Under the nose of a robot, two small rollers swing up when they meet a door sill; this part links them to their pivot. Pivot and roller axle are 5 mm steel pins (m6), 50 mm long and 36.5 mm apart, both fixed in this part and inserted from the left. It works inside a bracket 46 mm wide and shares that width with a 9.5 mm roller on each side and, at the pivot, a 10 mm spacer on each side. A coil spring, 18 mm outside, presses down on it 21.5 mm from the pivot, with 94 N at rest and about 128 N after 21° of swing, and must not wander. Floor dust is usual. 100 a year.

The two rollers leave 27 mm of the width and the two spacers 26 mm, so a standard flat bar of 25.4 x 9.5 mm fits with 0.6 mm of play and needs no milling on its sides. I saw it to 48.5 mm in 6061. The spring bends it hardly at all: 128 N between the pins gives about 1,130 N mm, or 6 MPa over the 6.5 mm left under the spring's seat. The pins set the thickness, as a 5.1 mm hole leaves 2.2 mm above and below.

Pressing a pin through 25 mm would need much force and could skew it. Each hole therefore starts as a 5.1 mm guide, 15 mm deep, and only the last 10 mm is reamed to 4.98 mm H7, for a press of 0.012 to 0.032 mm. Both are reamed in one set-up, to keep the pins parallel. A milled pocket, 18.5 mm wide and 3 mm deep, holds the spring's end.

CAD program (FreeCAD, mm):

```python
"""Roller arm. Flat bar; its pivot lies on the y axis."""

import FreeCAD as App
import Part
from FreeCAD import Vector

LEAD_IN = 0.3
ARM_L = 36.5
ARM_END = 6
ARM_BAR = (25.4, 9.525)
PIN_GUIDE, PIN_SEAT_D = (5.1, 15), 4.98  # an ISO 2338 m6 pin slides through the guide and is pressed into the seat behind it
SPRING_ARM = 21.5
SPRING_SEAT = (18.5, 3)

width, thick = ARM_BAR
arm = Part.makeBox(ARM_L + 2 * ARM_END, width, thick, Vector(-ARM_END, -width / 2, -thick / 2))
arm = arm.cut(Part.makeCylinder(SPRING_SEAT[0] / 2, SPRING_SEAT[1], Vector(SPRING_ARM, 0, thick / 2 - SPRING_SEAT[1])))

inward = Vector(0, -1, 0)
for x in (0, ARM_L):
    mouth = Vector(x, width / 2, 0)
    arm = arm.cut(Part.makeCylinder(PIN_GUIDE[0] / 2, PIN_GUIDE[1], mouth, inward))
    arm = arm.cut(Part.makeCone(PIN_GUIDE[0] / 2 + LEAD_IN, PIN_GUIDE[0] / 2, LEAD_IN, mouth, inward))
    arm = arm.cut(Part.makeCylinder(PIN_SEAT_D / 2, width, mouth, inward))

result = arm
Part.show(result)
```
